This plate closes the outboard side of a gear unit in a machine skate, and carries the countershaft next to its output pinion.

Positions are from the countershaft's axis, forward and up; depths run outboard from the face towards the gears:
- Countershaft: spherical roller bearing 80 × 28 mm, from 9 to 37 mm deep, held both ways, up to 41 kN. The pinion starts at 43 mm.
- A chassis wall lies from 22 to 42 mm deep, with an arch 100 mm wide round the shaft.
- Idler (82.7, -28.7): bearing 38 × 20 mm, 18 kN. Motor pinion (127, -3): bearing 40 × 20 mm, 9 kN.
- Posts at (103, 38.6), (168.6, 21) and (151, -44.6), with 14 × 5.5 mm spigots and M8 screws from outboard.
- Chassis seat 44 mm up, open within 44 mm of the shaft: M12 threads at 54 both ways and a 10 mm dowel at 71 forward, 10 mm deep. Screws come from below.
- These bearing loads are at the drive's rated torque. Its peak is 1.33 times that, and brings up to 55 kN on the countershaft's bearing, 24 kN on the idler's and 12 kN on the motor pinion's.
- 600 a year, greased.

The pinion overhangs its bearing, so the bearing belongs as near to it as possible. A flat plate would have to stop short of the chassis wall, about 20 mm further back. I therefore give the plate a round nose, 96 mm in diameter, that passes through the 100 mm arch and ends 3 mm from the pinion.

The nose leaves 8 mm of steel round the 80 mm seat. A 3 mm lip stops the bearing outboard, and a groove for a circlip holds it on the gear side. Round the seat the plate swells to a 52 mm radius, which rises into the opening of the chassis seat.

The rest is 20 mm thick, the width of the two needle bearings, whose bores go straight through. Plate and nose are milled from one piece of S355, so all three bores are cut in one clamping and no weld can pull them out of line.

CAD program (FreeCAD, mm):

```python
"""Bearing plate. Its nose reaches through the chassis wall, and carries the countershaft close behind the pinion.

x points rearward and y up from the floor, with the countershaft at (0, 77); z runs outboard from the face towards the gears.
"""

import math
import FreeCAD as App
import Part
from FreeCAD import Vector

WALL = 20
WALL_TOP = 140
DOUBLER_T = 20
DOUBLER_HALF_L = 80
DOUBLER_Z = WALL_TOP - DOUBLER_T
NOTCH_HALF_L = 44
SEAT_CUT = 1
ROLLER_BEARING = (40, 80, 28)  # BS2-2208, the sealed 22208: bore, outside, width
CLIP_GROOVE_D = 83.5
CLIP_GROOVE_W = 2.65
FIRST_STAGE = (2.5, 25)
MOTOR_TEETH = 17
IDLER_TEETH = 24
WHEEL_TEETH = 46
SHAFT_Z, MOTOR_AT, MOTOR_TURN = 77, (-127, 74), -30  # the gear motor is turned so that its screws clear the idler's bearing
BEARING_PLATE_X = 158
BEARING_PLATE_T = 20
PLATE_END_R, PLATE_REAR, PLATE_TOP, PLATE_RELIEF, FOOT_Y, FOOT_Z = 59, 68, DOUBLER_Z + SEAT_CUT, 2, -67, 27
NOSE_D, NOSE_LIP, NOSE_LIP_D, HUMP_R = 96, 3, 72, 52
UNIT_SCREWS_Y = (-54, 54)
DOWEL_Y = -71
DOWEL = (10, 20)
POST_SPIGOT = (14, 6)
POST_R = 48
NEEDLE_BEARING = (25.02, 38, 20)
MOTOR_NEEDLES = (30.02, 40, 20)
RING_PRESS = 0.02
CLEAR = {3: 3.4, 4: 4.5, 5: 5.5, 6: 6.6, 8: 9, 10: 11, 12: 13.5}
SINK_D, SINK = 14, 9  # counterbore for an M8 cap screw


def polar(radius, angles, centre=(0, 0)):
    return [(centre[0] + radius * math.cos(math.radians(a)), centre[1] + radius * math.sin(math.radians(a))) for a in angles]


def idler_place():
    """Below the line from the motor pinion to the wheel, in mesh with both."""
    near, far = (FIRST_STAGE[0] * (IDLER_TEETH + count) / 2 for count in (MOTOR_TEETH, WHEEL_TEETH))
    line = Vector(0, SHAFT_Z, 0) - Vector(*MOTOR_AT, 0)
    dip = math.acos((near**2 + line.Length**2 - far**2) / (2 * near * line.Length))
    return polar(near, [math.degrees(math.atan2(line.y, line.x) - dip)], MOTOR_AT)[0]


SHAFT_AT, IDLER_AT = (0, SHAFT_Z), idler_place()
NEEDLE_SEATS = [(MOTOR_AT, MOTOR_NEEDLES), (IDLER_AT, NEEDLE_BEARING)]  # place, bearing
POSTS = polar(POST_R, [MOTOR_TURN + a for a in (90, 180, 270)], MOTOR_AT)
PLATE_PADS = [(-DOUBLER_HALF_L, -NOTCH_HALF_L), (NOTCH_HALF_L, PLATE_REAR)]
NOSE_L = BEARING_PLATE_T + WALL
NOSE_BEARING_X = BEARING_PLATE_X + NOSE_L - NOSE_LIP - ROLLER_BEARING[2]
NOSE_CLIP = NOSE_BEARING_X - BEARING_PLATE_X


def plate_outline():
    """A unit's plate. Its two pads lie against the doubler, which is the chassis seat, and the screws' heads against its foot."""
    (motor_y, motor_z), top = MOTOR_AT, PLATE_TOP - PLATE_RELIEF
    (front_start, front_end), (rear_start, rear_end) = PLATE_PADS
    hump_y = math.sqrt(HUMP_R**2 - (top - SHAFT_Z)**2)
    end_y = motor_y + math.sqrt(PLATE_END_R**2 - (top - motor_z)**2)
    lower = [
        Vector(motor_y, motor_z - PLATE_END_R, 0),
        Vector(FOOT_Y, motor_z - PLATE_END_R, 0),
        Vector(FOOT_Y, FOOT_Z, 0),
        Vector(rear_end, FOOT_Z, 0),
        Vector(rear_end, PLATE_TOP, 0),
        Vector(rear_start, PLATE_TOP, 0),
        Vector(rear_start, top, 0),
        Vector(hump_y, top, 0),
    ]
    upper = [
        Vector(-hump_y, top, 0),
        Vector(front_end, top, 0),
        Vector(front_end, PLATE_TOP, 0),
        Vector(front_start, PLATE_TOP, 0),
        Vector(front_start, top, 0),
        Vector(end_y, top, 0),
    ]
    hump = Part.Arc(lower[-1], Vector(0, SHAFT_Z + HUMP_R, 0), upper[0]).toShape()
    end = Part.Arc(upper[-1], Vector(motor_y - PLATE_END_R, motor_z, 0), lower[0]).toShape()
    return Part.Face(Part.Wire(Part.makePolygon(lower).Edges + [hump] + Part.makePolygon(upper).Edges + [end]))


def unit_plate(thickness):
    plate = plate_outline().extrude(Vector(0, 0, thickness))
    for y in UNIT_SCREWS_Y:
        plate = plate.cut(Part.makeCylinder(CLEAR[12] / 2, PLATE_TOP - FOOT_Z, Vector(y, PLATE_TOP, thickness / 2), Vector(0, -1, 0)))
    return plate.cut(Part.makeCylinder((DOWEL[0] - RING_PRESS) / 2, DOWEL[1] / 2, Vector(DOWEL_Y, PLATE_TOP, thickness / 2), Vector(0, -1, 0)))


def bearing_seat(d, depth, lip_d, length):
    """A seat that runs up from z = 0, with a lead-in, and the hole through its lip."""
    corners = [(0, 0), (d / 2 + 0.5, 0), (d / 2, 0.5), (d / 2, depth), (lip_d / 2, depth), (lip_d / 2, length), (0, length), (0, 0)]
    section = Part.Face(Part.makePolygon([Vector(r, 0, z) for r, z in corners]))
    return section.revolve(Vector(0, 0, 0), Vector(0, 0, 1), 360)


plate = unit_plate(BEARING_PLATE_T)
plate = plate.fuse(Part.makeCylinder(NOSE_D / 2, NOSE_L - BEARING_PLATE_T, Vector(*SHAFT_AT, BEARING_PLATE_T))).removeSplitter()
plate = plate.cut(bearing_seat(ROLLER_BEARING[1], NOSE_L - NOSE_LIP, NOSE_LIP_D, NOSE_L).translated(Vector(*SHAFT_AT, 0)))
plate = plate.cut(Part.makeCylinder(CLIP_GROOVE_D / 2, CLIP_GROOVE_W, Vector(*SHAFT_AT, NOSE_CLIP - CLIP_GROOVE_W)))

for at, (_, outside, _) in NEEDLE_SEATS:
    r = (outside - RING_PRESS) / 2
    plate = plate.cut(Part.makeCylinder(r, BEARING_PLATE_T, Vector(*at, 0)))
    plate = plate.cut(Part.makeCone(r + 0.5, r, 0.5, Vector(*at, 0)))

for y, z in POSTS:
    plate = plate.cut(Part.makeCylinder(CLEAR[8] / 2, BEARING_PLATE_T, Vector(y, z, 0)))
    plate = plate.cut(Part.makeCylinder(POST_SPIGOT[0] / 2, POST_SPIGOT[1], Vector(y, z, 0)))
    plate = plate.cut(Part.makeCylinder(SINK_D / 2, SINK, Vector(y, z, BEARING_PLATE_T - SINK)))

result = plate.removeSplitter()
Part.show(result)
```
